- This is the core of the friction disc in a motor's holding brake. It takes the torque from the lining to a hub on the shaft.
- Hub, centred on the axis: six straight splines, 5 mm wide, 23 mm across the roots and 27 outside, rounded by 0.4 mm at the corners of tips and roots. The disc must slide on it by about 0.1 mm each time the brake opens.
- Lining: a phenolic ring, 30.5 inside, 38.5 outside and 3.6 thick, hot-pressed round the disc's rim and then faced on both sides.
- Torque: 2.4 N m when the brake slips, either way.
- Dry, warm and dusty from wear.
- 30,000 a year.

A flat part with a spline and 30,000 a year calls for stamping. One compound die cuts the spline and the rim together, so the lining runs true to the hub. DC01 is enough: at 2.4 N m each of six teeth takes 2400 / 12.6 / 6 = 32 N, about 26 MPa on the 1.2 mm sheet.

The sheet lies in the middle of the lining, with 1.2 mm of friction material on either side. Its rim is 36 mm across, so the lining overlaps it by 2.75 mm and closes round its edge. Six half-round notches of 1.5 mm radius fill with lining and key it, so the torque doesn't rest on the bond alone.

The spline slots are 5.15 wide. The 0.15 mm of play lets the disc float, and costs about 0.7° of movement when the brake is shut. Their corners are rounded by 0.5 mm.

CAD program (FreeCAD, mm):

```python
"""Brake disc."""

import math
import FreeCAD as App
import Part
from FreeCAD import Vector

DISC_T = 1.2
DISC_D, DISC_NOTCHES, DISC_NOTCH_R = 36, 6, 1.5  # notches in the steel core's rim key the lining
SPLINES, SPLINE_W, SPLINE_ROOT_D, SPLINE_D, SPLINE_PLAY = 6, 5, 23, 27, 0.15  # the play lets the hub turn 0.7 degrees in the disc


def polar(r, angle):
    """Point at a radius and an angle in radians."""
    return Vector(r * math.cos(angle), r * math.sin(angle), 0)


def spline(play=0.0):
    """Straight-sided spline of the brake hub."""
    root_r, tip_r = SPLINE_ROOT_D / 2 + play, SPLINE_D / 2 + play
    root_a = math.asin((SPLINE_W + play) / 2 / root_r)
    tip_a = math.asin((SPLINE_W + play) / 2 / tip_r)
    step = 2 * math.pi / SPLINES
    edges = []
    for i in range(SPLINES):
        a = math.pi / 2 + i * step
        p1, p2 = polar(root_r, a - root_a), polar(tip_r, a - tip_a)
        p3, p4 = polar(tip_r, a + tip_a), polar(root_r, a + root_a)
        edges += [
            Part.LineSegment(p1, p2).toShape(),
            Part.Arc(p2, polar(tip_r, a), p3).toShape(),
            Part.LineSegment(p3, p4).toShape(),
            Part.Arc(p4, polar(root_r, a + step / 2), polar(root_r, a + step - root_a)).toShape(),
        ]
    return Part.Face(Part.Wire(edges))


def make_brake_disc():
    r = DISC_D / 2
    notch_a = 2 * math.asin(DISC_NOTCH_R / DISC_D)
    step = 2 * math.pi / DISC_NOTCHES
    edges = []
    for i in range(DISC_NOTCHES):
        a = i * step
        p1, p2 = polar(r, a - notch_a), polar(r, a + notch_a)
        edges += [
            Part.Arc(p1, polar(r - DISC_NOTCH_R, a), p2).toShape(),
            Part.Arc(p2, polar(r, a + step / 2), polar(r, a + step - notch_a)).toShape(),
        ]
    outline = Part.Face(Part.Wire(edges))
    height = Vector(0, 0, DISC_T)
    disc = outline.extrude(height).cut(spline(SPLINE_PLAY).extrude(height))
    # all upright edges: the corners of the notches and of the spline
    corners = [e for e in disc.Edges if e.BoundBox.ZLength > DISC_T / 2]
    return disc.makeFillet(0.5, corners)


result = make_brake_disc()
Part.show(result)
```
